- Beam under the thigh of a wearable seat. Sizes are from the knee hinge axis, with the beam level.
- Strut head: 26 mm wide, 10.4 mm radius, on an 8 mm pin. Its shoulder, 14.3 mm in radius, stands 88° below straight ahead at the deepest seat. The hinge opens 120° from the deepest seat and must stop there.
- Prop: its tip, 21 mm wide and 6 mm in radius, rolls under a track 28.5 mm up and bears 185, 169 or 153 mm back; as the hinge opens, it runs forward to 81 mm back. Its 3 mm axle, 25 mm up, reaches 14.8 mm to the right; the tip must not drop over 1 mm.
- Stop, 25.2 mm wide, behind the tip: four lugs 6.6 × 6.5 mm, up to 4.3 mm high, 18.3 mm apart across and 16 mm along. Its 4 mm guide pin, 24.5 mm up, slides from 247 to 215 mm back. The backs of the lugs are 35 and 51 mm ahead of this pin, and the stop's tail ends 25.4 mm behind it. Magnets of 5 × 2 mm, in the stop 6 and 22 mm ahead of the pin, draw it to each place.
- Seat pan: lies 33 mm up, on M4 screws 228 and 264 mm back, 9 mm each side of the middle.
- Loads: 750 N, 254 mm back; 4.3 kN from the prop, at 21° to the track.
- 2,000 a year.

The prop must swing inside the beam, so I make a channel, open below, whose roof is the track. It is 34 mm wide and reaches 288 mm back. Die-cast A380 gives the thin walls and windows in one shot.

Metal goes where load is. The roof is 4.5 mm thick where the lugs stand in eight windows of 7.1 × 8 mm with R2 corners, but mostly 1.8 mm elsewhere. Outside panels 2.3 mm deep thin the side walls to about 1.5 mm. At the hinge each cheek keeps 3.6 mm: some 2 kN on 8 × 3.2 mm is 78 MPa.

The front wraps the strut's head with a 3.3 mm hood, whose edge ends the opening at 120°. Slots in the sides guide the stop's pin.

A 4 mm groove in the right wall holds the prop's axle with 0.5 mm above and below. The core of the channel could not withdraw past it, so it is milled after casting. The knee holes are reamed and the screw holes tapped.

The model, in CadQuery:

```python
"""Thigh bar."""

import math
import cadquery as cq

SEATED = 52
KNEE_RANGE = 120
CORE_DRAFT = 1
ROOT_R = 0.7  # round the floors of cast panels
PLAY = 0.2
OVERRUN = 0.4
RUNNING, SNUG, LEAD = 0.2, 0.1, 0.4  # on the diameter of holes in which a pin turns, and in which it only lies; the lead-in at their mouths
FAR = 500
SHOULDER_ANGLE = -50
KNEE_D = 8
PROP_AT = (-24, -54)
BAR_X, BAR_WAY_X, BAR_L, BAR_TOP, BAR_LOW, TRACK = 17, 12.9, 288, 33, 9, 28.5
BOSS_R, HOOD_R, CROWN_Y, CROWN_ANGLE, ROOF = 14.3, 11, -78, 65, 1.8
BAR_BELLY = [(-20, -4.6), (-32, 0), (-57, 5.2)]
BAR_TAIL, BAR_END_TOP, BAR_END_WALL, BAR_EDGE_R = -279, 27, 1.6, 1.2
PANEL = [(-17, 17.2, 2), [(-42, 23.6)], (-68, 27, 2), (-72, 21.6, 2), (-120, 21.6, 2), (-120, 12, 2), [(-78, 11.8), (-52, 10)], (-26, 6, 7)]
REAR_PANEL = [(-123, 21.6, 2), (-200, 21.6, 2), (-208, 20, 2), (-253, 20, 2), (-256, 28.4, 2), (-276, 28.4, 2), (-285, 25.6, 1), (-285, 10.8, 1), (-240, 10.8), (-200, 14.6), (-155, 14.6), (-123, 12, 2)]  # under the pan
PANEL_DEEP = 2.3
RACK, RACK_RAMPS, MAGNET_STRIP, SCREW_PAD = (-152, -214), (14, 3), 8.6, 8  # the roof is thick where the lugs stand in it, round the magnets and at the screws
KEEPER_Z, KEEPER_W, KEEPER_X, KEEPER_Y, KEEPER_R = 25, 4, 15.2, (-78, -186), 10  # a milled groove in the right wall, in which the roller's axle keeps the prop on its track
SEAT_SCREWS = (-228, -264)
SCREW_D = 4
SCREW_X = 9
PROP_L = 142
TIP_R = 6
STOP_L = 62
STOP_TOP = 4
STOP_PITCH = 16
SETTINGS = 3
STOP_PIN_D = 4
LUG_ROWS = ((51, 4.3), (35, 3.7))
LUG_X = 9.15
WINDOW_W, WINDOW_L, WINDOW_R = 7.1, 8, 2
TRAIL_L = 25.4
BACK_UP = 2.4
MAGNET_Y = 6
MAGNET_D = 5
MAGNET_SKIN = 1.2


def sin(angle):
    return math.sin(math.radians(angle))


def cos(angle):
    return math.cos(math.radians(angle))


def tan(angle):
    return math.tan(math.radians(angle))


def polar(radius, angle, centre=(0, 0)):
    return (centre[0] + radius * cos(angle), centre[1] + radius * sin(angle))


def bearing_of(start, end):
    return math.degrees(math.atan2(end[1] - start[1], end[0] - start[0]))


def turned(point, angle):
    return polar(math.hypot(*point), bearing_of((0, 0), point) + angle)


BAR_TURN = 90 - SEATED
PIVOT_IN_BAR = turned(PROP_AT, -BAR_TURN)
PROP_RISE = math.degrees(math.asin((TRACK - TIP_R - PIVOT_IN_BAR[1]) / PROP_L))
STOP_AT = (PIVOT_IN_BAR[0] - PROP_L * cos(PROP_RISE) - STOP_L, TRACK - STOP_TOP)
STOP_TRAVEL = STOP_PITCH * (SETTINGS - 1)
HOOD_END = SHOULDER_ANGLE + KNEE_RANGE - BAR_TURN


def outline(plane, points):
    """A closed outline through corners (u, v) or (u, v, radius); points in a list lie on a curve between their neighbours."""
    sketch = cq.Workplane(plane).moveTo(*points[0][:2])
    for here, after in zip(points, points[1:] + points[:1]):
        if isinstance(here, list):
            if len(here) == 1:
                sketch = sketch.threePointArc(here[0], after[:2])
            else:
                sketch = sketch.spline([*here, after[:2]], includeCurrent=True)
        elif not isinstance(after, list):
            sketch = sketch.lineTo(*after[:2])
    return sketch.wire()


def both_sides(plane, half):
    return outline(plane, half + [(-p[0], *p[1:]) for p in reversed(half)])


def tapering(plane, half, at, start, end, draft):
    """A strip about the middle from start to end, which has that half width at "at" and widens by the draft."""
    return both_sides(plane, [(half + (v - at) * tan(draft), v) for v in (start, end)])


def slab(points, left, right):
    """A side view, drawn across the leg from left to right, with its corners rounded."""
    part = outline(cq.Plane.named("YZ", (left, 0, 0)), points).extrude(right - left)
    for corner in points:
        if isinstance(corner, tuple) and len(corner) == 3:
            y, z, r = corner
            part = part.edges(cq.selectors.NearestToPointSelector(((left + right) / 2, y, z))).fillet(r)
    return part


def shaped(points, width):
    """The solid that has this side view and this plan or end view."""
    return slab(points, -FAR / 4, FAR / 4).intersect(width.extrude(FAR, both=True))


def cross_pin(at, d, left, right):
    return cq.Workplane("YZ", origin=(left, 0, 0)).moveTo(*at).circle(d / 2).extrude(right - left)


def led_in(at, d, inside, face):
    """A cross hole from inside out through the face at x = face, with a lead-in there."""
    half = [(inside, 0), (inside, d / 2), (face - LEAD, d / 2), (face, d / 2 + LEAD), (face + 3, d / 2 + LEAD), (face + 3, 0)]
    return cq.Workplane("XY", origin=(0, *at)).polyline(half).close().revolve(360, (0, 0), (1, 0))


def led_pocket(d, deep):
    """A round pocket that goes down from the origin, with a lead-in."""
    half = [(0, -deep), (d / 2, -deep), (d / 2, -LEAD), (d / 2 + LEAD, 0), (0, 0)]
    return cq.Workplane("XZ").polyline(half).close().revolve(360, (0, 0), (0, 1))


def drafted_post(wide, long, r, high):
    """A post with rounded corners that stands on the origin, and narrows by the draft of a core."""
    less = high * tan(CORE_DRAFT)
    foot = cq.Sketch().rect(wide, long).vertices().fillet(r)
    head = cq.Sketch().rect(wide - 2 * less, long - 2 * less).vertices().fillet(r - less)
    return cq.Workplane().placeSketch(foot, head.moved(cq.Location(cq.Vector(0, 0, high)))).loft(ruled=True)


def mirrored(solids):
    return [solid.mirror("YZ") for solid in solids]


def both_ways(solids):
    return [*solids, *mirrored(solids)]


def bar_way():
    """The channel of the thigh bar; its roof is the track of the prop, and a cross wall backs up the stop."""
    end, wall = BAR_END_WALL - BAR_L, STOP_AT[0] - TRAIL_L - OVERRUN
    side = [
        polar(BOSS_R + 4, HOOD_END), polar(HOOD_R, HOOD_END), [polar(HOOD_R, (HOOD_END + CROWN_ANGLE) / 2)], polar(HOOD_R, CROWN_ANGLE), [(CROWN_Y / 2, TRACK - 3.8)], (CROWN_Y + 2, TRACK),
        (wall, TRACK), (wall - 0.3, BAR_LOW + 3), (wall - BACK_UP + 0.3, BAR_LOW + 3), (wall - BACK_UP, TRACK), (BAR_TAIL, TRACK), (end, BAR_END_TOP - 1.2), (end - 0.8, -20), (BOSS_R + 4, -20),
    ]
    return shaped(side, tapering(cq.Plane.named("XZ"), BAR_WAY_X, TRACK, -30, 40, -CORE_DRAFT))


def bar_windows():
    """Two pairs, with rounded corners, take the lugs of the stop at each setting"""
    first, window = STOP_AT[0] + LUG_ROWS[-1][0] + WINDOW_L / 2 - 0.05, drafted_post(WINDOW_W, WINDOW_L, WINDOW_R, BAR_TOP - TRACK + 2)
    return [window.translate((side * LUG_X, first + k * STOP_PITCH, TRACK - 1)) for side in (-1, 1) for k in range(SETTINGS + 1)]


def bar_panel(side):
    return slab(side, BAR_X - PANEL_DEEP, BAR_X + 2).faces("<X").edges().fillet(ROOT_R)


def bar_side_cuts():
    """Panels, cored knee hole and the slot that guides the stop, on the right side."""
    out, z, r = BAR_X + 2, STOP_AT[1], (STOP_PIN_D + RUNNING) / 2
    back, front = STOP_AT[0] - 3 * OVERRUN, STOP_AT[0] + STOP_TRAVEL + OVERRUN - RUNNING / 2
    slot = [(back, z - r), (front, z - r), [(front + r, z)], (front, z + r), (back, z + r), [(back - r, z)]]
    return [*[bar_panel(side) for side in (PANEL, REAR_PANEL)], cross_pin((0, 0), KNEE_D - 0.8, BAR_WAY_X - 1, out), slab(slot, BAR_WAY_X - 1, out)]


def make_bar_casting():
    """A channel that is open below, and straddles the strut at the knee. The pan lies on the rack and on two pads."""
    top, magnets = TRACK + ROOF, [STOP_AT[0] + MAGNET_Y + k * STOP_PITCH for k in range(SETTINGS + 1)]
    side = [
        polar(BOSS_R, 235), [(BOSS_R, 0)], polar(BOSS_R, CROWN_ANGLE), [(CROWN_Y / 2, top - 3.7)], (CROWN_Y, top), (RACK[0] + RACK_RAMPS[0], top, 20), (RACK[0], BAR_TOP, 20), (RACK[1], BAR_TOP, 3),
        (RACK[1] - RACK_RAMPS[1], top, 3), (BAR_TAIL, top, 8), (0.3 - BAR_L, BAR_END_TOP, 3), (-BAR_L, BAR_LOW), (CROWN_Y - 32, BAR_LOW), BAR_BELLY[::-1],
    ]
    bar = (
        slab(side, -BAR_X, BAR_X)
        .faces("|X").edges()
        .filter(lambda e: e.Center().z > BAR_LOW + 1 or e.Center().y > 0)
        .fillet(BAR_EDGE_R)
    )
    pad = cq.Sketch().rect(2 * (BAR_X - BAR_EDGE_R - PLAY), SCREW_PAD).vertices().fillet(2)
    for y in SEAT_SCREWS:
        bar = bar.union(cq.Workplane("XY", origin=(0, y, top)).placeSketch(pad).extrude(BAR_TOP - top, taper=3))
    strip = (
        cq.Workplane("XY", origin=(0, (magnets[0] + magnets[2]) / 2, top))
        .slot2D(2 * STOP_PITCH + MAGNET_STRIP, MAGNET_STRIP, 90)
        .extrude(BAR_TOP - top, taper=3)
    )
    bar = bar.union(strip)
    for cut in (bar_way(), *bar_windows(), *both_ways(bar_side_cuts())):
        bar = bar.cut(cut)
    for y in magnets:  # pockets for the magnets, which draw the stop to its settings
        bar = bar.cut(led_pocket(MAGNET_D + SNUG, BAR_TOP - TRACK - MAGNET_SKIN).translate((0, y, BAR_TOP)))
    return bar


bar = make_bar_casting()
for hole in both_ways([led_in((0, 0), KNEE_D, BAR_WAY_X - 1, BAR_X)]):
    bar = bar.cut(hole)
keeper = (
    cq.Workplane("XY", origin=(KEEPER_X - KEEPER_R, sum(KEEPER_Y) / 2, KEEPER_Z))
    .slot2D(KEEPER_Y[0] - KEEPER_Y[1] + 2 * KEEPER_R, 2 * KEEPER_R, 90)
    .extrude(KEEPER_W / 2, both=True)
)
bar = bar.cut(keeper)
for x in (-SCREW_X, SCREW_X):  # tapped M4
    for y in SEAT_SCREWS:
        bar = bar.cut(led_pocket(SCREW_D, BAR_TOP - TRACK + 1).translate((x, y, BAR_TOP)))

result = bar
```
